This handle drives one jaw of a hand-worked pin cutter, and carries the bolt on which the two handles fold.

Take the tail bolt as datum, x along the grip, y toward the other handle. The centre bolt is at (5, 23). Both bolts have 10.96 mm shoulders, 19.26 mm long, that need 0.06 mm of side play. On the tail bolt sits a jaw 9.6 mm thick, rounded at 8 mm; it swings from 9° to 80° outward of the −x direction. On the centre bolt sits a link's eye, 9.6 mm thick and 8.5 mm in radius; its shank swings from 70° to 173° from +x. When open, the other handle's tail bolt comes to 16 mm away.

A stop rod with an M6 × 0.75 thread enters 9 mm deep at (74.5, 15.6), pointing 88° from +x, and pushes back with 2.2 kN. The hand, 95 mm broad and in a wet glove, gives 400 N square to the grip. End within 490 mm of the datum. Steamed at 134 °C; 2,000 a year.

A broad head on a long, thin shaft would waste most of a bar, so I forge it in 420 stainless, then mill, drill and harden it to 42 HRC.

The bolts' shoulders set the head at 19.2 mm thick. A 9.7 mm fork leaves two cheeks of 4.75 mm. It is open toward the jaw, and its floor leans 14° so that it clears both eyes. The tail eye is 8 mm in radius, because the other handle's eye comes to 16 mm away; the centre eye is 8.5 mm.

The shaft is 19 mm round and ends 444 mm from the tail bolt. At its root, 271 mm from the middle of the hand, 400 N gives 400 × 271 / 673 = 161 MPa. An R120 blend leads the flat head into it. The grip is 19.5 mm across and knurled over 110 mm for wet gloves.

The rod's hole is square to the inner edge, drilled 14 mm deep and threaded for 11 mm.

The part in FreeCAD (millimetres):

```python
"""Plain handle. Its fork takes a jaw's tail and the eye of the eye bolt."""

from math import asin, atan2, cos, hypot, pi, sin

import FreeCAD as App
import Part
from FreeCAD import Vector

TAIL_R, EYE_R = 8, 8.5  # the eyes round a tail bolt and round the centre bolt
JAW_T, STRAP_T = 9.6, 4.8  # the jaw, and each of two straps that flank it on another bolt with the same shoulder
BORE = 11
FORK_PLAY = 0.1
ROOT_R = 0.5  # fillet under a head, cleared by a countersink
HEAD_T, FORK_W = JAW_T + 2 * STRAP_T, JAW_T + FORK_PLAY
SHAFT_Y, SHAFT_D, HANDLE_L = 4.5, 19, 444
GRIP_D, GRIP_L, GRIP_CHAMFER = 19.5, 110, 1  # the diamond knurl is rolled on but drawn smooth
NECK_X, NECK_R = 118, 120
INNER_TAPER, SWEEP_R = 2, 20  # the edge that faces the other handle, and the hollow that ends it
FORK_FLOOR = 10
CENTRE, WAIST, PLAIN_SWEEP = (5, 23), (-8, 14.5, -6.5), 88
PLAIN_FORK_LEAN = -14  # the fork's floor clears both eyes
ROD_D = 6
ROD_FROM_NECK = 43.5
ROD_PITCH = 0.75
ROD_TAP = 11
ROD_DRILL = 14
NECK = [(NECK_X, SHAFT_Y - HEAD_T / 2, 0), (NECK_X, SHAFT_Y + HEAD_T / 2, 0)]
INNER_EDGE = App.Placement(Vector(*NECK[1]), App.Rotation(Vector(0, 0, 1), -INNER_TAPER))
ROD_SEAT = INNER_EDGE * App.Placement(Vector(-ROD_FROM_NECK, 0, 0), App.Rotation(Vector(1, 0, 0), 90))


def on(datum, x, y, r=0):
    """A corner or circle that is dimensioned from a datum."""
    point = datum.multVec(Vector(x, y, 0))
    return point.x, point.y, r


def outline(corners):
    """The wire of a string drawn anticlockwise round circles (x, y, r): r > 0 is a round, r < 0 a hollow, 0 a corner."""
    z = -HEAD_T / 2
    following = corners[1:] + corners[:1]
    runs = []
    for (x0, y0, r0), (x1, y1, r1) in zip(corners, following):
        dx, dy = x1 - x0, y1 - y0
        out = atan2(dy, dx) - pi / 2 - asin((r1 - r0) / hypot(dx, dy))
        runs.append((
            Vector(x0 + r0 * cos(out), y0 + r0 * sin(out), z),
            Vector(x1 + r1 * cos(out), y1 + r1 * sin(out), z),
        ))
    edges = []
    for (start, end), (onward, _), (x, y, r) in zip(runs, runs[1:] + runs[:1], following):
        edges.append(Part.LineSegment(start, end).toShape())
        if r:
            centre = Vector(x, y, z)
            middle = centre + ((end + onward) * 0.5 - centre).normalize() * abs(r)
            edges.append(Part.Arc(end, middle, onward).toShape())
    return Part.Wire(edges)


PLAIN_CORNERS = [*NECK, on(INNER_EDGE, -PLAIN_SWEEP, SWEEP_R, -SWEEP_R), (*CENTRE, EYE_R), WAIST, (0, 0, TAIL_R)]


def neck_blend():
    """The ring that rounds the corners of a flat head down to the shaft."""
    return Part.makeTorus(SHAFT_D / 2 + NECK_R, NECK_R, Vector(NECK_X, SHAFT_Y, 0), Vector(1, 0, 0))


def shaft(*grip):
    """The round part of a handle; grip: (x, radius) from the plain shaft to the end."""
    profile = [(NECK_X, SHAFT_D / 2), *grip]
    lengths = []
    for (x0, r0), (x1, r1) in zip(profile, profile[1:]):
        base, axis = Vector(x0, SHAFT_Y, 0), Vector(1, 0, 0)
        if r0 == r1:
            lengths.append(Part.makeCylinder(r0, x1 - x0, base, axis))
        else:
            lengths.append(Part.makeCone(r0, r1, x1 - x0, base, axis))
    return lengths[0].multiFuse(lengths[1:])


def handle(corners, eyes, fork_lean):
    start, r, step = HANDLE_L - GRIP_L, GRIP_D / 2, (GRIP_D - SHAFT_D) / 2
    head = Part.Face(outline(corners)).extrude(Vector(0, 0, HEAD_T))
    for x, y in eyes:
        head = head.cut(Part.makeCylinder(BORE / 2, HEAD_T, Vector(x, y, -HEAD_T / 2)))
    # the bores are the smallest circles on the head
    rims = [
        edge for edge in head.Edges
        if isinstance(edge.Curve, Part.Circle) and abs(edge.Curve.Radius - BORE / 2) < 1e-6
    ]
    head = head.makeChamfer(ROOT_R, rims)
    fork = Part.makeBox(
        4 * EYE_R, 10 * EYE_R, FORK_W, Vector(FORK_FLOOR - 4 * EYE_R, -5 * EYE_R, -FORK_W / 2)
    )
    fork.rotate(Vector(0, 0, 0), Vector(0, 0, 1), fork_lean)
    return (
        head.cut(neck_blend())
        .fuse(shaft((start - step, SHAFT_D / 2), (start, r), (HANDLE_L - GRIP_CHAMFER, r), (HANDLE_L, r - GRIP_CHAMFER)))
        .cut(fork)
    )


rod_hole = Part.makeCylinder((ROD_D - ROD_PITCH) / 2, ROD_DRILL).fuse(Part.makeCylinder(ROD_D / 2, ROD_TAP))
rod_hole.Placement = ROD_SEAT

plain = handle(PLAIN_CORNERS, [(0, 0), CENTRE], PLAIN_FORK_LEAN).cut(rod_hole).removeSplitter()

result = plain
Part.show(result)
```
